Two closed splice trays, stacked, need a base on the back wall of a steel fibre box. Datum: midway between the wall's two M4 tapped holes, which lie at ±45 mm on the vertical centre line.

The trays are clamped by two bought M4 posts at ±12.5 mm on the same line. The posts are clinched into a 7.1 mm hole and must end up flush behind. The rear tray stands on four 6 mm pads at ±40 across and ±70 up and down. With their covers the trays are 112 mm wide, and the stack rises 30 mm from the surface under the pads.

The trays' upper ends carry rows of tie holes, the nearest at +91 mm, where an installer passes ties round the back. Loose pigtails run up on both sides and must not slip between the trays, so keep the whole within 125 mm of width. The stack weighs about 0.3 kg. Indoor use, 2,000 a year.

A flat plate would hold the posts but leave the trays' sides open to the pigtails. I fold a channel instead, from 1.2 mm DC01. One piece per box doesn't pay for a tool, so it is punched on the turret, folded twice and zinc plated. Punching also gives the clean round hole that a clinched post needs.

The channel is 118 mm wide. Inside, that leaves 1.8 mm on each side of the covers. The flanges are 31 mm high and end 0.2 mm below the top of the stack, so pigtails lie against steel and find no gap between trays. Their free corners have a 3 mm radius.

It is 176 mm long. The floor reaches ±88 mm, past the pads at ±70, and stops short of the first tie holes at 91, so the ties can be passed behind the trays. Two 4.5 mm holes take the M4 screws.

The part in OpenSCAD (millimetres):

```openscad
// Tray holder.

$fn = 96;

T = 1.2;
R = 1.2;
CORNER = 3;
POSTS = [[0, -12.5], [0, 12.5]];
M4_CLEAR = 4.5;
POST_D = 7.1;
HOLDER_W = 118;
HOLDER_L = 176;
HOLDER_H = 31;
HOLDER_SCREWS = [[0, -45], [0, 45]];

eps = 0.01;

// Points of an arc about c, from angle a0 through a quarter turn.
function quarter(c, r, a0) =
    let (n = $fn / 4)
    [for (i = [0 : n]) c + r * [cos(a0 + 90 * i / n), sin(a0 + 90 * i / n)]];

// Rectangle standing on y = 0, with its two lower corners rounded.
module round_bottom(w, h, r) {
    polygon(concat(
        quarter([-w / 2 + r, r], r, 180),
        quarter([w / 2 - r, r], r, 270),
        [[w / 2, h], [-w / 2, h]]
    ));
}

module inside() {
    translate([0, T])
        round_bottom(HOLDER_W - 2 * T, HOLDER_H - T + eps, R);
}

// Channel section, seen along Y.
module section() {
    difference() {
        round_bottom(HOLDER_W, HOLDER_H, R + T);
        inside();
    }
}

// Side wall outline, seen along X, with rounded upper corners.
module side() {
    translate([0, HOLDER_H])
        mirror([0, 1])
            round_bottom(HOLDER_L, HOLDER_H + eps, CORNER);
}

module holes(points, d) {
    for (p = points)
        translate([p[0], p[1], -eps])
            cylinder(d = d, h = T + 2 * eps);
}

module holder() {
    difference() {
        intersection() {
            rotate([90, 0, 0])
                linear_extrude(height = HOLDER_L + 2 * eps, center = true)
                    section();
            rotate([90, 0, 90])
                linear_extrude(height = HOLDER_W + 2 * eps, center = true)
                    side();
        }
        holes(POSTS, POST_D);
        holes(HOLDER_SCREWS, M4_CLEAR);
    }
}

holder();
```
